A robot arm's base is closed underneath by a flat, round plate, and I need the seal between the two. The base has a recess 226 mm across and 9 mm deep round a 200 mm opening. The plate is 225 mm across and 4 mm thick. Six M4 screws on a 214 mm circle hold it, the first at 0 degrees, and their heads are 2.2 mm high. Everything must stay inside the recess, because the foot stands flat on a table. Nothing but the screws sets the squeeze; they are tightened to 1.4 N m. Keep out dust and splashes; there's reducer grease inside. The plate comes off when a belt is changed. We need 300 a year.

The recess leaves 9 − 4 − 2.2 = 2.8 mm for the pressed seal. I take 2 mm nitrile sheet, which stands grease. Squeezed by a fifth it is 1.6 mm thick, and the screw heads stay 1.2 mm inside the foot.

The ring is 224 mm outside, 1 mm clear of the recess wall all round, and 200 mm inside, flush with the opening. That makes it 12 mm wide. Pressed to 1.6 mm, it spreads to 12 × 2 / 1.6 = 15 mm: it fills the 1 mm outside, and the other 2 mm or so bulge into the opening, where nothing is in the way. The screw holes are 4.5 mm and closed, so the screws hold the ring in place while the plate is offered up. Inside each hole 4.75 mm of rubber remains, and that unbroken band does the sealing; outside it there is 2.75 mm.

A steel-rule die cuts outline and holes in one stroke. It is cheap enough for 300 a year, and the flat shape asks nothing more.

CAD program (FreeCAD, mm):

```python
"""Bottom gasket."""

import math
import FreeCAD as App
import Part
from FreeCAD import Vector

CLEARANCE = {3: 3.4, 4: 4.5, 5: 5.5, 6: 6.6, 8: 9}
HATCH_D, HATCH_SEAT_D = 200, 226
GASKET_T = 2


def polar(r, angle):
    return r * math.cos(math.radians(angle)), r * math.sin(math.radians(angle))


def ring(pcd, count, start=None):
    """Points on a bolt circle; unless start is given, none lies on the +x axis."""
    start = 180 / count if start is None else start
    return [polar(pcd / 2, start + 360 * k / count) for k in range(count)]


HATCH_SCREWS = ring(HATCH_D + 14, 6, 0)


def hatch_blank(thickness, inset=0):
    blank = Part.makeCylinder(HATCH_SEAT_D / 2 - 0.5 - inset, thickness)
    holes = [Part.makeCylinder(CLEARANCE[4] / 2, thickness + 2, Vector(x, y, -1)) for x, y in HATCH_SCREWS]
    return blank.cut(holes)


gasket = hatch_blank(GASKET_T, 0.5)
gasket = gasket.cut(Part.makeCylinder(HATCH_D / 2, GASKET_T + 2, Vector(0, 0, -1)))

result = gasket
Part.show(result)
```
